Please design the light window in the nose of a toy quadcopter. It spreads the light of a white 3 mm LED so that the pilot sees the front in dim light.

Take the seat as datum: the flat inner face of the nose wall, z pointing forward. The wall is 1.4 mm thick here, with a 10.2 mm round hole, and the flat round it is 12.9 mm wide. The part goes in from inside and must not be able to fall out forward.

The LED lies on the hole's axis, with its base at z = -4.2. It is 5.2 mm long with a domed end, and has a flange 3.8 mm across and 1 mm thick at its base. The part must hold it, since nothing else does. There is 7 mm of room behind the seat. Loads are only knocks from outside. 60,000 a year.

The part must pass light, hold the LED and stay in from outside. Polystyrene moulds clear or milky and cements easily; a milky tint spreads the light.

A flange 11.4 mm across and 1.4 mm thick lies on the seat and overlaps the hole by 0.6 mm all round, so the part can't fall out forward. A knock from outside pushes it inward, and there the cement on the flange holds it. The front is 10 mm across, 0.1 mm clear of the hole's edge. It comes flush with the skin at 1.4 mm, then domes out by another 1.4.

Behind, a 4.9 mm collar reaches back to z = -3.2, where the LED's flange stops against it. Its 3.1 mm bore ends 0.1 mm past the LED's tip and leaves 1.7 mm of plastic in front. The bore is 0.1 mm wider than the LED and doesn't grip it, so a drop of UV-curing glue round the LED's flange must fix it to the collar, or it slides out backward. Everything is round about one axis, so the mould parts through the flange without slides.

The part in CadQuery (millimetres):

```python
"""Nose lens. Its origin is on the seat, and z points forward."""

import math

import cadquery as cq

LAMP_L = 5.2
LAMP_BORE = 3.1
LAMP_SEAT = 4.9
NOSE_Y = -34.5
NOSE_LENS_D = 10
NOSE_LENS_RISE = 1.4
NOSE_FLANGE, NOSE_FLANGE_T, NOSE_SEAT, NOSE_LAMP_BACK = 11.4, 1.4, NOSE_Y + 1.4, 4.2

r, edge, flange = NOSE_LENS_D / 2, NOSE_SEAT - NOSE_Y, NOSE_FLANGE / 2
lamp_rim, lamp_tip = 1 - NOSE_LAMP_BACK, LAMP_L + 0.1 - NOSE_LAMP_BACK
top = edge + NOSE_LENS_RISE
dome_r = (r**2 + NOSE_LENS_RISE**2) / (2 * NOSE_LENS_RISE)
dome_mid = (r / 2, top - dome_r + math.sqrt(dome_r**2 - (r / 2) ** 2))

lens = (
    cq.Workplane("XZ")
    .moveTo(0, top)
    .threePointArc(dome_mid, (r, edge))
    .lineTo(r, 0)
    .lineTo(flange, 0)
    .lineTo(flange, -NOSE_FLANGE_T)
    .lineTo(LAMP_SEAT / 2 + 0.05, -NOSE_FLANGE_T)
    .lineTo(LAMP_SEAT / 2, lamp_rim)
    .lineTo(LAMP_BORE / 2, lamp_rim)
    .lineTo(LAMP_BORE / 2, lamp_tip)
    .lineTo(0, lamp_tip)
    .close()
    .revolve(360, (0, 0, 0), (0, 1, 0))
)

result = lens
```
